One end of a belt-winding tube and one gas spring share this support on a cabinet's sloping front.

Datum: the mounting face and the tube's axis; distances run outward from the plane where the bush flange seats.
- The tube's axis is 45 mm above the mounting face. Its plain bush is 14 mm outside, with a 20 mm flange on the inner side.
- The cabinet has M6 threads 22 mm outward, 20 mm down and 40 mm up the slope from the axis.
- An M6 ball stud for the spring sits 40 mm down the slope, 45 mm above the face, with the spring on the outer side.
- The belt side can pull 320 N down the slope if the motor stalls. The spring pushes 300 N, mostly up the slope when its panel is shut.
- Room: 90 mm above the face, 38 mm outward. A sheet jamb, fitted after the bracket, crosses this room 23 to 24.2 mm above the face, from 6 mm outward.
- Dry indoor space; 1,000 a year.

Bush and spring need a stiff upright plate, while the threads lie outward from it. A 3 mm DC01 angle joins the two. It is laser cut, folded and zinc plated.

The upright is 72 mm high and 110 mm long; the 34 mm foot points outward over the M6 threads. The bush hole is cut undersize, then reamed to 14 H7 for a press fit. The ball stud and the foot screws have 6.6 mm holes. The end holes lie 15 mm from the bracket's ends.

The 320 N belt load acts 45 mm above the foot. Across screws 60 mm apart, it adds 320 x 45 / 60 = 240 N of pull at one screw. That screw is 19 mm from the upright's outer face. Over half the foot's length, 55 x 3² / 6 = 83 mm³, the bending stress is about 55 MPa.

The part in FreeCAD (millimetres):

```python
"""Idler bracket."""

import math

import FreeCAD as App
import Part
from FreeCAD import Vector

PLATE = 3
CLEAR = {3: 3.4, 4: 4.5, 5: 5.5, 6: 6.6, 8: 10, 10: 11}  # clearance holes
JAMB_W = 34
DRUM_Y = 1330
DRUM_Z = 45
JOURNAL = 12
BRACKET_LOW, BRACKET_L, BRACKET_H = 1275, 110, 72
STRUT_TOP = (1290, 45)

MIDDLE = BRACKET_LOW + BRACKET_L / 2  # the bracket's y = 0 along the front
DRUM = Vector(0, DRUM_Y - MIDDLE, DRUM_Z)
STRUT = Vector(PLATE, STRUT_TOP[0] - MIDDLE, STRUT_TOP[1])
BRACKET_SCREWS = [Vector(22, 10 + y, 0) for y in (-30, 30)]


def angle_bar(t, foot, leg, length):
    """A folded angle along y: its foot lies on z = 0 toward +x, its leg stands on x = 0."""
    y = -length / 2
    r = 2 * t  # outside of the bend; the inside radius is t
    outer_mid = r - r * math.sqrt(0.5)
    inner_mid = r - t * math.sqrt(0.5)
    edges = [
        Part.LineSegment(Vector(0, y, leg), Vector(0, y, r)),
        Part.Arc(Vector(0, y, r), Vector(outer_mid, y, outer_mid), Vector(r, y, 0)),
        Part.LineSegment(Vector(r, y, 0), Vector(foot, y, 0)),
        Part.LineSegment(Vector(foot, y, 0), Vector(foot, y, t)),
        Part.LineSegment(Vector(foot, y, t), Vector(r, y, t)),
        Part.Arc(Vector(r, y, t), Vector(inner_mid, y, inner_mid), Vector(t, y, r)),
        Part.LineSegment(Vector(t, y, r), Vector(t, y, leg)),
        Part.LineSegment(Vector(t, y, leg), Vector(0, y, leg)),
    ]
    strip = Part.Face(Part.Wire([edge.toShape() for edge in edges]))
    return strip.extrude(Vector(0, length, 0))


def pierce(piece, spots, axis, d, depth=4):
    """Holes in the piece, along axis, reaching depth to each side of the spots."""
    holes = [Part.makeCylinder(d / 2, 2 * depth, spot - axis * depth, axis) for spot in spots]
    return piece.cut(holes)


part = angle_bar(PLATE, JAMB_W, BRACKET_H, BRACKET_L)
part = pierce(part, BRACKET_SCREWS, Vector(0, 0, 1), CLEAR[6])
part = pierce(part, [STRUT], Vector(1, 0, 0), CLEAR[6])
part = pierce(part, [DRUM], Vector(1, 0, 0), JOURNAL + 2)

result = part
Part.show(result)
```
